Two 10 mm aluminium plates hold the bearings of a combat robot's wheel axle. They must stand 40 mm apart with their bores in line, and come apart for repair. Two ties join each pair, 68 mm ahead of and behind the axle and 4 mm above it. The plates have facing seats for them, 10 mm in diameter and 4.5 deep, each with a 0.5 mm chamfer at its mouth and a 5.5 mm hole on through the plate. At the outer end a 2 mm hull wall lies against the plate and is to be held by the same fixing.

A gear 111 mm in diameter turns on the axle between the plates. When the wheel bears two robots' weight, the outer plate pushes sideways on its ties with 600 N, shared by the two. Four ties are needed a year.

These ties do two jobs: their shoulders set the gap, and their ends keep the plates in line. Both are turned on one piece of 6061 bar, so they are true to each other.

The body is 14 mm in diameter and 40 mm long between shoulders. That leaves a shoulder 2 mm wide, of which 1.5 mm bears on each plate outside the seat's chamfer, and 5.6 mm of air to the gear's teeth. At each end a spigot 9.96 mm in diameter enters the 10 mm seat. It is 4 mm long, half a millimetre short of the seat's depth, so the shoulder always lands first.

The spigots carry the side load, not the screws: 300 N on 58 mm² of metal round the thread is about 5 MPa.

Each end is tapped M5, 12 mm deep. An M5 x 16 screw then engages 10 mm at the inner plate, and 8 mm where it also passes through the hull wall. Chamfers of 0.5 mm lead the spigots in.

The model, in FreeCAD:

```python
"""Drive spacer."""

import FreeCAD as App
import Part
from FreeCAD import Vector

UP = Vector(0, 0, 1)
DOWN = Vector(0, 0, -1)
LEAD_IN = 0.5
SHEET = 2
HALF_W = 203
INSIDE_Y = HALF_W - SHEET
PLATE_T = 10
MOTOR_PLATE_Y, BEARING_PLATE_Y = 141, INSIDE_Y - PLATE_T
PLATE_GAP = BEARING_PLATE_Y - MOTOR_PLATE_Y - PLATE_T
TIE_D, SPIGOT_D, SPIGOT_L, TIE_THREAD = 14, 10, 4, 12
SLIP = 0.04


length = PLATE_GAP + 2 * SPIGOT_L
tie = Part.makeCylinder((SPIGOT_D - SLIP) / 2, length)
tie = tie.makeChamfer(LEAD_IN, [e for e in tie.Edges if isinstance(e.Curve, Part.Circle)])
tie = tie.fuse(Part.makeCylinder(TIE_D / 2, PLATE_GAP, Vector(0, 0, SPIGOT_L))).removeSplitter()
for point, z_dir in ((Vector(0, 0, 0), UP), (Vector(0, 0, length), DOWN)):
    tie = tie.cut(Part.makeCylinder(2.5, TIE_THREAD, point, z_dir))
    tie = tie.cut(Part.makeCylinder(2.1, TIE_THREAD + 3, point, z_dir))

result = tie
Part.show(result)
```
